Users steer a board feeder's head, and sometimes lift the whole 10.5 kg machine, by this part, with a jerk that may double the weight. Taking the lower fixing as datum, with x along the head, y up and z out from the case's wall, it meets an M5 thread at (0, 0, 0), the case's top face at y = 15, which from x = 6 toward −x rounds down into the case's tail at a 48 mm radius, with an M4 thread going down at z = −13.5, and a plastic shroud at (24.5, 104), whose back is at z = 15.5 and which must be screwed to it with a 3.5 mm tapping screw. A gloved hand should fit. 4,000 a year, indoors.

About 210 N in a jerk, at the end of a tall loop, wants more than one fixing and a tough plastic, so it is moulded in nylon with 30 % glass.

The loop is a band up to 4.4 mm thick and 18.5 mm wide round an opening about 90 mm high and 30 mm wide, enough for four fingers, though tight in a thick glove. Thirteen low ribs lie along the grip. The loop's outer edges are rounded, and so are those of the opening, to 1 mm: left square, they would cut into the fingers, which pull there with up to 210 N. The mould's halves meet round and inside the loop at the wall's plane, and everything drafts from there, so no slide is needed for the opening.

Below, a 15 mm tab with three ribs takes the M5 screw. A forked heel reaches back over the case's top to the M4 screw, so that the handle cannot rock about the lower one. A short bracket at the top ends in a 9 mm post with a 2.9 mm hole, into which the shroud's screw cuts its own thread.

The part in CadQuery (millimetres):

```python
"""Handle. The axes run as in the brief, but its datum, the lower fixing, is at (-109, 81, 0)."""

import math
import cadquery as cq

DRAFT = 1.5
BOX_DRAFT = 1
BOX_SLOPE = math.tan(math.radians(BOX_DRAFT))
CASE_DEPTH = 30
CASE_TOP = 96
TAIL_X, TAIL_R = -103, 48
HANDLE_SCREW, SHROUD_SCREW = (-109, 81), (-84.5, 185)
HEEL_Y, HEEL_Z, HEEL_END = 99.3, -13.5, -19  # the handle's heel on top of the case
SHROUD_TOP = 191.5
SHROUD_BACK = 15.5
HANDLE_CORNERS = [(-124, 201, 16), (-122, 150, 150), (-127, 106, 17), (-93, 106, 17), (-85, 150, 120), (-91, 201, 15)]
HANDLE_T, HANDLE_BACK, HANDLE_TAB = 4.4, -3, 15


def drafted(sketch, z0, z1, angle=DRAFT, edge=0):
    """A sketch that stands at z0 and narrows toward z1, where its edge may be rounded."""
    body = sketch.extrude(z1 - z0, taper=angle)
    if edge:
        body = body.faces(">Z" if z1 > z0 else "<Z").edges().fillet(edge)
    return body.translate((0, 0, z0))


def post(d, z0, z1, x, y, draft=DRAFT):
    """A round boss or pocket at (x, y), d across at z0 and narrowing toward z1."""
    return drafted(cq.Workplane().center(x, y).circle(d / 2), z0, z1, draft)


def outline(*corners, grow=0):
    """A polygon of (x, y) or (x, y, corner radius)."""
    wire = cq.Wire.makePolygon([cq.Vector(c[0], c[1], 0) for c in corners], close=True)
    if grow:
        wire = wire.offset2D(grow, "intersection")[0]
    for c in corners:
        if len(c) > 2:
            corner = min(wire.Vertices(), key=lambda v: math.dist(v.toTuple()[:2], c[:2]))
            wire = wire.fillet2D(c[2] + grow, [corner])
    return cq.Workplane(obj=wire).toPending()


def oblong(w, h, r, x=0, y=0):
    return outline(
        (x - w / 2, y - h / 2, r),
        (x + w / 2, y - h / 2, r),
        (x + w / 2, y + h / 2, r),
        (x - w / 2, y + h / 2, r),
    )


def case_outline():
    """The case's round tail and flat top, as far as the heel sits on them."""
    return cq.Workplane().center(TAIL_X + TAIL_R, CASE_TOP - TAIL_R).slot2D(4 * TAIL_R, 2 * TAIL_R)


x, y = HANDLE_SCREW
halves = ((SHROUD_BACK, HANDLE_T / 2), (HANDLE_BACK, HANDLE_T / 2 - 0.2))

# a forked channel, screwed down on the case
heel = (
    drafted(oblong(HANDLE_TAB, 13, 1, x, CASE_TOP + 3), 0, HEEL_END)
    .cut(drafted(case_outline(), -CASE_DEPTH, 0))
    .cut(drafted(oblong(HANDLE_TAB - 5, 12, 0.8, x, HEEL_Y + 6), HEEL_END, 0, BOX_DRAFT))
    .cut(drafted(oblong(4.7, 14, 1, x, CASE_TOP), HEEL_END, HEEL_Z + 2.5, BOX_DRAFT))
)

handle = heel
for end, half in halves:
    handle = handle.union(drafted(outline(*HANDLE_CORNERS, grow=half), 0, end, BOX_DRAFT, edge=1.4))

# tab for the lower screw, with three ribs
tab = outline(
    (x - HANDLE_TAB / 2, y - 7, 7),
    (x + HANDLE_TAB / 2, y - 7, 7),
    (x + HANDLE_TAB / 2, 108),
    (x - HANDLE_TAB / 2, 108),
)
handle = handle.union(drafted(tab, 0, 3.5))
for dx, low in ((-6.3, y), (0, y + 8), (6.3, y)):
    rib = oblong(2.2, 107 - low, 1, x + dx, (107 + low) / 2)
    handle = handle.union(drafted(rib, 3.5, 9.5 if dx else 7))

# bracket for the upper screw
bracket = outline(
    (-96, 196),
    (-96, 192.5),
    (-88, SHROUD_TOP - 3.5, 4),
    (-77, SHROUD_TOP - 3.5),
    (-77, SHROUD_TOP),
    (-88, SHROUD_TOP, 6),
)
handle = handle.union(drafted(bracket, 0, SHROUD_BACK, BOX_DRAFT))
handle = handle.union(post(9, 0, SHROUD_BACK, *SHROUD_SCREW, draft=BOX_DRAFT))

for end, half in halves:
    opening = drafted(outline(*HANDLE_CORNERS, grow=abs(end) * BOX_SLOPE - half), end, 0, BOX_DRAFT)
    handle = handle.cut(opening)
    # the opening's edge is rounded, since the fingers pull there
    rim = [
        e
        for e in handle.edges().vals()
        if abs(e.Center().z - end) < 0.01 and e.distance(opening.val()) < 0.01
    ]
    handle = handle.newObject(rim).fillet(1)

# finger ribs
for k in range(-6, 7):
    rib = oblong(6 - k * k / 18, 2, 0.7, -120.7 - k * k / 36, 153 + 3.8 * k)
    handle = handle.union(drafted(rib, 0, SHROUD_BACK - 2, BOX_DRAFT))

handle = handle.cut(cq.Workplane().center(*HANDLE_SCREW).circle(6 / 2).extrude(3.5))
handle = handle.cut(post(2.9, SHROUD_BACK, 3, *SHROUD_SCREW, draft=BOX_DRAFT / 2))
# cores the junction
handle = handle.cut(post(3.2, SHROUD_BACK, 2, SHROUD_SCREW[0] - 4, SHROUD_SCREW[1] + 3.7, draft=BOX_DRAFT / 2))

result = handle
```
